Each flank of our moving figure's chest needs a plate that ties two aluminium bars together and hides the tubing behind them.

Datum: the bars' rear end, and the underside of the 10 mm floor plate on which they lie. The bars are 20 mm thick with flush outer faces. The lower one is 30 mm high, centred at 25 mm; the upper is 40 mm high, centred at 120 mm. Both have 6.6 mm cross holes at 35 and 325 mm forward, and screws enter from the inside. The upper bar may pull forward with 1.5 kN.

Another side plate starts 357 mm forward. A moving rib passes over the first 60 mm at 170 mm height; stay below 160 mm there. Elsewhere cover up to about 200 mm. Indoors, two per figure, one figure.

The plate works in shear between the bars and is seen from outside, so its outer face should stay free of screw heads. The screws come from within. I make the plate 10 mm thick, which gives M6 a full thread without nuts.

Four threads match the bars' holes. The upper pair takes 0.75 kN each along the bar. The couple adds 1.5 × 95 / 290 = 0.49 kN across it. Together that is 0.9 kN per screw, or 45 MPa on a 20 mm² stress area.

The outline starts at the floor's underside and ends 355 mm forward, 2 mm short of the next plate. It stands 140 mm high at the rear, under the moving rib, then climbs to 195 mm over the middle to hide the tubing. Laser-cut 6061-T6 suits this flat shape, and the anodised finish needs no paint.

The part in CadQuery (millimetres):

```python
"""Chest plate. Forward is -Y and up is Z; the bars' rear end lies at y = 250, and the floor plate's underside at z = -70."""

import cadquery as cq

RAIL_BACK = 250
FLOOR_TOP = -60
FLOOR_T = 10
FLOOR_BOTTOM = FLOOR_TOP - FLOOR_T
RAIL_TOP, UPPER_H, LOWER_H = 70, 40, 30
UPPER_Z, LOWER_Z = RAIL_TOP - UPPER_H / 2, FLOOR_TOP + LOWER_H / 2
RAIL_Z = (UPPER_Z, LOWER_Z)
CHEST_T, CHEST_FRONT, CHEST_TOP, CHEST_SCREWS = 10, -105, 125, (215, -75)

# (y, z, radius)
corners = [
    (CHEST_FRONT, FLOOR_BOTTOM, 0),
    (RAIL_BACK, FLOOR_BOTTOM, 6),
    (RAIL_BACK, RAIL_TOP, 6),
    (195, RAIL_TOP, 20),
    (125, CHEST_TOP, 30),
    (-30, CHEST_TOP, 30),
    (CHEST_FRONT, RAIL_TOP + 8, 4),
]

plate = (
    cq.Workplane("YZ")
    .polyline([(y, z) for y, z, _ in corners])
    .close()
    .extrude(CHEST_T / 2, both=True)
)
for y, z, radius in corners:
    if radius:
        plate = plate.edges(cq.selectors.NearestToPointSelector((0, y, z))).fillet(radius)

plate = (
    plate.faces(">X")
    .workplane(origin=(0, 0, 0))
    .pushPoints([(y, z) for y in CHEST_SCREWS for z in RAIL_Z])
    .hole(6)
)

result = plate
```
